- Protects the thin steel bellows of a vacuum interrupter from metal vapour and droplets thrown off by the arc above it.
- Datum: underside of a 31 mm collar on the moving copper stem. The stem below the collar is 22 mm across.
- The bellows is 40 mm outside, 29 mm inside and 0.13 mm thick. Its upper end is sealed to this part, which is sealed to the stem under the collar. Air fills the inside of the bellows, vacuum surrounds it.
- Room: a copper vapour shield, 66 mm in bore, surrounds this part. It floats electrically. The open contacts stand 9 mm apart, and the gap to the shield should be no less.
- Motion: rides with the stem, 9 mm a stroke and 12 mm with worn contacts, for 10,000 operations.
- The whole interrupter goes through a vacuum brazing furnace.
- 450 a year are wanted.

A shallow cup turned over the end of the bellows stops what flies down from the arc.

- It is spun from 0.91 mm stainless 304L. A round cup needs only a simple former, which suits 450 a year better than a press tool. The low-carbon grade stands the furnace without losing its resistance to corrosion.
- The floor has a 22.1 mm hole, which leaves 0.05 mm round the stem for braze. This matters because the floor is part of the wall between air and vacuum.
- The cup is 44 mm inside, so the bellows moves with 2 mm of space all round.
- Its wall reaches 12 mm down and covers the end of the bellows nearest the arc.
- Outside it measures 45.8 mm. That leaves 10 mm to the vapour shield, more than the contact gap.
- The bend is 2 mm inside and 2.9 mm outside, so no sharp corner faces the arc.

The model, in OpenSCAD:

```openscad
// Bellows shield, drawn mouth up; in the interrupter it is turned over.
// z = 0 is the inside of its floor. The collar's underside, the datum, is at z = -0.91.

$fn = 180;

T09 = 0.91;
BRAZE_GAP = 0.05;  // all round a brazed spigot
STEM_D = 22;
SHIELD_T = T09;  // over the bellows

hole = STEM_D / 2 + BRAZE_GAP;
wall = 22;
bend = 2;
top = 12;
t = SHIELD_T;

// Points of an arc about c, from angle a to angle b.
function arc(c, r, a, b, steps = $fn / 4) =
    [for (i = [0 : steps]) c + r * [cos(a + (b - a) * i / steps), sin(a + (b - a) * i / steps)]];

bend_centre = [wall - bend, bend];

rotate_extrude()
    polygon(concat(
        [[hole, 0]],
        arc(bend_centre, bend, -90, 0),
        [[wall, top], [wall + t, top]],
        arc(bend_centre, bend + t, 0, -90),
        [[hole, -t]]
    ));
```
